Every locked tool on this changer arm pushes on a rod that carries the force from a sprung plunger to a lock pin. Distances run backward from the spring pocket's floor in the plunger, with the plunger fully out.

1. The plunger has a socket 8 mm across and 20 mm deep in front of that floor, with a 3 mm cross hole 10 mm in.
2. A spring with an 11 mm inside diameter surrounds the rod.
3. From 55 mm on, the rod runs in a 10 mm hole.
4. The lock pin crosses at right angles, its axis at 75.5 mm. Its blocking face is a 5° cone that stands at 63.93 mm on the rod's axis; leave 0.25 mm there.
5. With the pin pressed aside, the plunger goes back 7 mm. The rod then passes under the pin's head, 5.5 mm from the rod's axis, and must stay clear of an 8 mm feeler on the pin's axis.
6. Load: 1,000 N along the rod. Quantity: 600 a year. It should work either way round.

Length is what matters here: 63.68 mm from shoulder to tip leaves the 0.25 mm at the cone. With the plunger pushed back 7 mm, the tip still clears the feeler by 0.8 mm.

The rod is 10 mm bright bar in 16MnCr5, turned at both ends, cross drilled and case hardened, because its tip rubs on a hard cone. Only the spigot is ground, to fit the socket. The last 17 mm are turned down to 8 mm, so the rod passes under the pin's head with 1.5 mm to spare and the 10 mm part never reaches the 10 mm hole.

The end is a shallow 5° cone that lies along the pin's face, and being round it needs no clocking. The shoulder carries the 1,000 N; the cross pin only keeps the rod in. The cone can push the tip sideways with 1,000 × tan 5° = 87 N, which gives about 112 MPa of bending at the spigot's root, rounded by 0.5 mm.

The model, in build123d:

```python
"""Tail rod, along X from its shoulder, which sits on the pocket's floor; backward is -X.

END_X, LOCK_X and ROD_X count from the arm's middle, POCKET_X from its end face, GRIP_Z and LOCK_Z from its front face.
"""

from math import radians, tan
from build123d import *

RUN_FIT = 0.04
LEAD_IN = 0.5
ROOT_R = 0.5  # inside corners of hardened pieces
GRIP_Z = -21  # middle plane of claws and plungers
BODY_L = 346
END_X = BODY_L / 2
POCKET_X = -46
SOCKET_D = 8
CROSS_PIN_D = 3
CROSS_PIN_AT = 10
LOCK_X = 51.5
LOCK_Z = -26.5  # on its stop
LOCK_D = 24
LOCK_FIT = 0.07  # the tightened hub closes the bore by up to 0.025
WEDGE_L, WEDGE_ANGLE = 10, 5  # the head's cone blocks the rod, and locks itself from a friction of 0.045
WEDGE_SLOPE = tan(radians(WEDGE_ANGLE))
LOCK_R = (LOCK_D - LOCK_FIT) / 2
WEDGE_R = LOCK_R - WEDGE_L * WEDGE_SLOPE
LOCK_GAP = 0.25  # behind an empty plunger
ROD_D = 10
SPIGOT_L = 17
ROD_X = END_X + POCKET_X
ROD_L = round(ROD_X - LOCK_X - WEDGE_R - (GRIP_Z - LOCK_Z) * WEDGE_SLOPE - LOCK_GAP, 2)
ROD_TIP_D, ROD_TIP_L = 8, 17  # its end is coned to lie along the wedge
ROD_CROWN = (ROD_TIP_D / 2 - LEAD_IN) * WEDGE_SLOPE


def turned(points, axis=Axis.Z, mode=Mode.ADD, roots=()):
    """Revolves a half section: (radius, z) about Z, or (x, radius) about X. The corners in roots are rounded."""
    with BuildSketch(Plane.XZ) as half:
        Polygon(*points, align=None)
        if roots:
            fillet(corners(half, *roots), ROOT_R)
    return revolve(half.sketch, axis, mode=mode)


def corners(sketch, *points):
    """The vertices of a sketch that lie nearest to these points."""
    return [sketch.vertices().sort_by_distance((*point, 0))[0] for point in points]


r, spigot, tip, neck = ROD_D / 2, (SOCKET_D - RUN_FIT) / 2, ROD_TIP_D / 2, ROD_TIP_L - ROD_L
with BuildPart() as rod:
    turned([(-ROD_L, 0), (ROD_CROWN - ROD_L, tip - LEAD_IN), (ROD_CROWN + LEAD_IN - ROD_L, tip), (neck, tip), (neck, r - LEAD_IN),
            (neck + LEAD_IN, r), (0, r), (0, spigot), (SPIGOT_L - LEAD_IN, spigot), (SPIGOT_L, spigot - LEAD_IN), (SPIGOT_L, 0)],
           Axis.X, roots=[(neck, tip), (0, spigot)])
    with Locations((CROSS_PIN_AT, 0)):
        Hole(CROSS_PIN_D / 2)

result = rod.part
```
